- A cover that gives a soccer robot the left half of its broad chest, and takes knocks in play.
- Datum: the middle of the chest plate's lower edge. The plate is flat, upright and 245 mm high.
- A window in the plate must stay visible. Its edge runs from 30 mm left of the middle at 34 mm height to 56 mm left at 216 mm.
- Two of the plate's flush screws lie in the covered area, 66 mm out at 50 mm height and 92 mm out at 230 mm. They must be reached in service, so the cover comes off by hand and leaves no holes in the plate.
- The arm swings beside it: stay within 140 mm of the middle.
- It should be as light as practical, for indoor use.
- 4 a year.

For four pieces a year a mould is out of the question, and a sheet bent to this shape would have to be notched at the ridge and joined at the corners. Sintered nylon comes in one piece, at a wall of 1.6 mm.

The panel is a shell of nearly flat facets through three sections. It is 10 mm deep at the foot, 38 mm at 148 mm height and 12 mm at the top. The ridge across the middle stiffens the thin wall. The inner edge follows the window's slant and stays at least 8 mm outside it. The outer edge ends 125 mm from the middle, clear of the arm.

The back is open, so loose powder falls out and no weight is spent where nobody looks. Two lands, each 34 mm high, close it at 96 and 196 mm. They take hook-and-loop pads of 22 x 30 mm. The panel then pulls off by hand, gives way in a hard knock and needs no holes in the chest plate.

The part in FreeCAD (millimetres):

```python
"""Left chest panel. x counts to the robot's left and z up, from the middle of the chest plate's lower edge. Its open back is y = 0, 2 mm in front of the plate; two lands take the hook-and-loop pads."""

import FreeCAD as App
import Part
from FreeCAD import Vector

SKIN = 1.6  # wall of the sintered covers
CHEST_TOP = (146, 245)
PANEL_SECTIONS = [((35, 11), (77, 16), 10), ((57, 148), (107, 148), 38), ((72, 257), (125, 247), 12)]  # inner, outer, depth
PANEL_PADS, HOOK_PAD = [(72, 96), (90, 196)], (22, 30, 2)


def faceted(sections):
    """A ruled loft through polygons."""
    return Part.makeLoft([Part.makePolygon(points + points[:1]) for points in sections], True, True)


def section(inner, outer, depth, inset, rise):
    # runs on behind the open back to y = SKIN, to be trimmed at y = 0
    ends = [(inner[0] + inset, inner[1] + rise), (outer[0] - inset, outer[1] + rise)]
    return [Vector(ends[k][0], y, ends[k][1]) for k, y in ((0, SKIN), (0, inset - depth), (1, inset - depth), (1, SKIN))]


panel = faceted([section(*row, 0, 0) for row in PANEL_SECTIONS])
panel = panel.cut(faceted([section(*row, SKIN, rise) for row, rise in zip(PANEL_SECTIONS, (SKIN, 0, -SKIN))]))

# lands for the pads, reaching halfway into the side walls
outline = [Vector(x - SKIN / 2, -SKIN, z) for _, (x, z), _ in PANEL_SECTIONS]
outline += [Vector(x + SKIN / 2, -SKIN, z) for (x, z), _, _ in reversed(PANEL_SECTIONS)]
lands = Part.Face(Part.makePolygon(outline + outline[:1])).extrude(Vector(0, 2 * SKIN, 0))
width, height = CHEST_TOP[0], HOOK_PAD[1] + 4
for x, z in PANEL_PADS:
    band = Part.makeBox(width, 2 * SKIN, height, Vector(x - width / 2, -SKIN, z - height / 2))
    panel = panel.fuse(lands.common(band))

# open back at y = 0
panel = panel.cut(Part.makeBox(200, 10, 300))

result = panel
Part.show(result)
```
